Between a tweeter's voice coil and its diaphragm we need a light tube that passes the force on. Take the coil's lower edge as datum.

- The coil has a 25.8 mm bore and is 4.24 mm high. It is bonded round the tube.
- The diaphragm offers a flat ring, 0.45 mm wide at 25.75 mm mean diameter, with its underside 6.72 mm above the datum. The tube is glued there.
- Inside stands a steel pole of 25.3 mm. Keep 0.2 mm of air a side.
- The end of the coil's lowest turn, pressed to 0.05 mm, must get up past the other turns without taking any of the air on either side.

The force is 12 N at its peak, at 6 kHz and above. The coil settles near 175 °C at its rating. Annual quantity 20,000.

The space decides the wall: 25.8 mm outside and 25.7 mm inside leaves 0.05 mm, so this is a film part. The stress is low, 12 N / (π × 25.75 × 0.05) = 3 MPa; heat is the harder demand.

I use PPSU film. It is a thermoplastic, so a strip cut flat and wrapped on a hot mandrel keeps its round shape. It softens near 220 °C, which leaves some 45 K at the rating but nothing for a coil driven harder for long. Polyimide film would bear more heat but does not take a set in this way.

The strip is 6.72 mm high, from the coil's lower edge to the diaphragm, so every turn is backed by film.

The ends do not meet. They leave an open seam 0.5 mm wide over the full height, and the coil's lower end rises in it, within the thickness of the wall.

The model, in FreeCAD:

```python
"""Former."""

import FreeCAD as App
import Part
from FreeCAD import Vector

LEAD_IN = 0.4
BACK_T = 9
MAGNET_H = 15
PLATE_T = 5.5
GAP_H = 4.2
PLATE_Z = BACK_T + MAGNET_H
SEAT_Z = PLATE_Z + PLATE_T
COIL_D = 25.8
COIL_PITCH = 0.11
TURNS = 37.5
FOIL = 0.05
FORMER_SEAM = 0.5
V_DEPTH = 0.4
CARRIER_T = 2.5
COIL_H = (TURNS + 1) * COIL_PITCH
COIL_Z = SEAT_Z - LEAD_IN - (GAP_H + COIL_H) / 2
FOIL_Z = SEAT_Z + CARRIER_T
FORMER_H = FOIL_Z - V_DEPTH - COIL_Z


def ring(outside, bore, height):
    return Part.makeCylinder(outside / 2, height).cut(Part.makeCylinder(bore / 2, height))


former = ring(COIL_D, COIL_D - 2 * FOIL, FORMER_H).cut(
    Part.makeBox(COIL_D, FORMER_SEAM, FORMER_H, Vector(0, -FORMER_SEAM / 2, 0))
)

result = former
Part.show(result)
```
